- One of two equal pulleys that drive a flail rotor at 2,965 rpm through a banded pair of BX belts.
- Belt: two SPB grooves, 19 mm apart, on a datum diameter of 150 mm, which the belt's length fixes.
- Datum: the pulley's outer face, counting inward.
- Shaft: 30 mm, ending at 6 mm, with an 8 x 7 x 25 mm key. The hub presses on a bearing ring or spacer at 34 mm. The bearing's housing begins at 49 mm.
- A washer 46 mm across and 4 mm thick, with a screw head 5.5 mm high, holds the pulley on. A cover lies 12.5 mm outside the outer face, and screw and cover need 6 mm between them.
- Torque: 42.5 N m, with shocks.
- Chaff and damp; low vibration.
- 600 a year.

Grey iron wears well against belts and damps vibration, and 600 a year justify a pattern. Sand casting gives the hollow behind a 10 mm web, with draft; the rest is turned and the keyway broached.

The rim is 44 mm wide for two grooves, with about 8 mm of iron under them. It ends 5 mm short of the bearing's housing. The hub stops at 34 mm, so the rim reaches back over the bearing ring and the belt's pull stays close to the bearing.

In front, the washer sits in a recess 50 mm across and 5 mm deep. The screw head then stands 4.5 mm proud and keeps 8 mm from the cover.

The key carries 42.5 N m / 15 mm = 2.8 kN. It lies 4 mm deep in the shaft, so 3 mm of its height bears on the hub. On 17 mm of straight length that is 56 MPa.

The hollow stays as cast, so each pulley is balanced by drilling its web. Two opposed 12 mm holes show where.

The model, in FreeCAD:

```python
"""Side pulley."""

import math
import FreeCAD as App
import Part
from FreeCAD import Vector

KEY_W = 8
KEY_WAY = 3.3
SEAT_D = 30  # the pulley's seat on the shaft
SPB = (14, 3.5, 14, 19)  # ISO 4183 grooves: datum width, above and below datum, pitch
GROOVE_ANGLES, NARROW_UP_TO = (34, 38), 190  # ISO 4183: the narrower groove up to this datum diameter
SIDE_DATUM = 150
PULLEY_W = 44
SIDE_HUB_W = 34
PULLEY_HUB_D, PULLEY_WEB, PULLEY_RIM = 58, 10, 8
SIDE_BALANCE = (12, 41)
BALANCE_ANGLE = 30
SIDE_RECESS_D, SIDE_RECESS = 50, 5  # the end washer is sunk in the side pulley's face


def turned(corners):
    """A turned piece with its half section through (radius, z) or (radius, z, chamfer)."""
    points, cut = [Vector(c[0], 0, c[1]) for c in corners], []
    for k, corner in enumerate(corners):
        near = (points[k - 1], points[(k + 1) % len(points)])
        cut += [points[k] + (q - points[k]).normalize() * corner[2] for q in near] if len(corner) > 2 else [points[k]]
    face = Part.Face(Part.makePolygon(cut + cut[:1]))
    return face.revolve(Vector(0, 0, 0), Vector(0, 0, 1), 360)


def groove_slope(datum):
    """The slope of a V-belt groove's flank."""
    narrow, wide = GROOVE_ANGLES
    return math.tan(math.radians((narrow if datum <= NARROW_UP_TO else wide) / 2))


def grooves(datum, kind, middles):
    """The corners of V-belt grooves in a rim, with z rising."""
    width, above, below, _ = kind
    top, foot = (width / 2 + s * groove_slope(datum) for s in (above, -below))
    return [c for z in middles for c in ((datum / 2 + above, z - top), (datum / 2 - below, z - foot), (datum / 2 - below, z + foot), (datum / 2 + above, z + top))]


def keyway(bore, length):
    """A hub's keyway, toward +x."""
    return Part.makeBox(bore / 2 + KEY_WAY, KEY_W, length, Vector(0, -KEY_W / 2, 0))


def pulley_hollow(datum, depth):
    """The as-cast hollow behind a pulley's web, with its draft."""
    hub, rim = PULLEY_HUB_D / 2, datum / 2 - SPB[2] - PULLEY_RIM
    hollow = turned([(hub + 1, PULLEY_WEB), (rim - 1, PULLEY_WEB), (rim + depth / 30, depth + 6), (hub - depth / 30, depth + 6)])
    return hollow.makeFillet(4, [e for e in hollow.Edges if abs(e.CenterOfMass.z - PULLEY_WEB) < 1e-3])


def balance_holes(size):
    hole = Part.makeCylinder(size[0] / 2, PULLEY_W, Vector(size[1], 0, 0))
    return [hole.rotated(Vector(0, 0, 0), Vector(0, 0, 1), BALANCE_ANGLE + a) for a in (0, 180)]


def pulley_rim(datum):
    r, step = datum / 2 + SPB[1], (PULLEY_HUB_D + datum) / 4 - (SPB[2] + PULLEY_RIM) / 2
    return [(r, 0, 1), *grooves(datum, SPB, [(PULLEY_W + s * SPB[3]) / 2 for s in (-1, 1)]), (r, PULLEY_W, 1), (step, PULLEY_W)], step


rim, step = pulley_rim(SIDE_DATUM)
part = turned([(SEAT_D / 2, SIDE_RECESS, 0.5), (SIDE_RECESS_D / 2, SIDE_RECESS), (SIDE_RECESS_D / 2, 0, 0.5), *rim, (step, SIDE_HUB_W), (SEAT_D / 2, SIDE_HUB_W, 1)])
part = part.cut(pulley_hollow(SIDE_DATUM, PULLEY_W))
part = part.cut(keyway(SEAT_D, PULLEY_W))
for hole in balance_holes(SIDE_BALANCE):
    part = part.cut(hole)

result = part
Part.show(result)
```
